Two of these rods tie a tool plate to a rear yoke and guide both through a fixed block. Positions run backward from the plate's rear face.

- **Plate:** a 20 mm H7 seat, 4.5 mm deep, with an M8 screw from the front that goes 16 mm into the rod.
- **Yoke:** 15 mm thick, from 240 to 255 mm. It grips the rod, and an M8 screw with a 90° cone points at the rod from above at mid-thickness.
- **Running surface:** bronze bushes of 20 mm and rubber wipers travel between 36 and 222 mm.
- **Load:** 85 N across, 130 mm beyond the bushes at full reach. The rod itself may bend 0.1 mm there; the outer edges of its bushes are 100 mm apart.
- **Stop knocks:** 2.4 kN along the rod, which must not slip in the yoke.
- **Supply:** 3,000 a year; no grinding or hardening in the shop.

Buying the surface finished is the only way without a grinder, so the rod is a length of hardened, chromed shaft, 20 mm and ground to f7. Only its ends are machined.

At 20 mm it bends 85 x 130² x 230 / (3 x 210,000 x 7,854) = 0.07 mm. A 16 mm rod would bend 0.16 mm and miss the limit.

The front end enters the plate's seat and has an M8 thread 19 mm deep. Two flats, 17 mm apart and 8 long, lie 2 to 10 mm behind the plate. A spanner there holds the rod against its screw, and the flats never reach a wiper.

For the yoke's cone-point screw there is a 90° groove, 1.75 mm deep, centred 247.5 mm back. It locks the rod by shape as well as friction, and lies outside the running length. The rod ends 12 mm beyond the yoke, with a 0.8 mm chamfer that leads it through the wipers. Total length is 271.5 mm.

CAD program (build123d, mm):

```python
"""Guide rod, drawn along y from its rear end at y = 0; the plate's rear face lies at y = 267.

PLATE_Y, YOKE_Y and GUIDE_Y are places from the fixed block's rear face, with the slide retracted.
"""

from build123d import *

EDGE = 0.5
PITCH = {4: 0.7, 6: 1, 8: 1.25, 10: 1.5}  # ISO 261 coarse
CORE = {6: 5, 8: 6.8, 10: 8.5}
RUN_OUT = 3  # pitches drilled beyond a blind thread
GUIDE_D, GUIDE_TAIL, GUIDE_CHAMFER = 20, 12, 0.8
F7 = 0.03  # chromed rod is sold ground to f7, this much under its size
GUIDE_SEAT, GUIDE_THREAD = (GUIDE_D, 4.5), (8, 19)  # H7 in the plate, and in the rod
GUIDE_FLATS, GUIDE_FLATS_AT = (17, 8), 6.5  # from the plate end, so that they never reach a wiper
GUIDE_GROOVE = (1.5, 1.75)  # floor and depth of the 90 degree groove for the yoke's set screw
PLATE_Y = 146
YOKE_GAP = 94
YOKE_T = 15
YOKE_Y = -YOKE_GAP - YOKE_T
GUIDE_Y = YOKE_Y - GUIDE_TAIL
GUIDE_L = PLATE_Y + GUIDE_SEAT[1] - GUIDE_Y
GUIDE_GROOVE_AT = GUIDE_TAIL + YOKE_T / 2
MAX = (Align.CENTER, Align.CENTER, Align.MAX)


def front_face(y):
    return Plane(origin=(0, y, 0), x_dir=(-1, 0, 0), z_dir=(0, 1, 0))


def bored_hole(d, depth):
    """A flat-bottomed hole with a lead-in."""
    Cylinder(d / 2, depth, align=MAX, mode=Mode.SUBTRACT)
    Cone(d / 2, d / 2 + EDGE, EDGE, align=MAX, mode=Mode.SUBTRACT)


def tapped_hole(d, depth):
    bored_hole(d, depth)
    Cylinder(CORE[d] / 2, depth + RUN_OUT * PITCH[d], align=MAX, mode=Mode.SUBTRACT)


def step(d, start, end, lead=0.0, trail=0.0):
    """Points (radius, y) of one turned diameter, chamfered at its start and its end."""
    way = 1 if end > start else -1
    first = [(d / 2 - lead, start), (d / 2, start + way * abs(lead))] if lead else [(d / 2, start)]
    last = [(d / 2, end - way * abs(trail)), (d / 2 - trail, end)] if trail else [(d / 2, end)]
    return first + last


def flats(across, y, length, turns):
    """Cuts flats on a piece that lies along y; turn 0 is the top."""
    with Locations(*[Pos(0, y, 0) * Rot(0, turn, 0) * Pos(0, 0, across / 2) for turn in turns]):
        Box(across * 2, length, across, align=(Align.CENTER, Align.MIN, Align.MIN), mode=Mode.SUBTRACT)


d, (floor, depth), groove = GUIDE_D - F7, GUIDE_GROOVE, GUIDE_GROOVE_AT
with BuildPart() as rod:
    with BuildSketch():
        Polygon((0, 0), *step(d, 0, groove - floor / 2, GUIDE_CHAMFER, depth), *step(d, groove + floor / 2, GUIDE_L, depth, EDGE), (0, GUIDE_L), align=None)
    revolve(axis=Axis.Y)
    flats(GUIDE_FLATS[0], GUIDE_L - GUIDE_FLATS_AT - GUIDE_FLATS[1], GUIDE_FLATS[1], (90, 270))
    with Locations(front_face(GUIDE_L)):
        tapped_hole(*GUIDE_THREAD)

result = rod.part
```
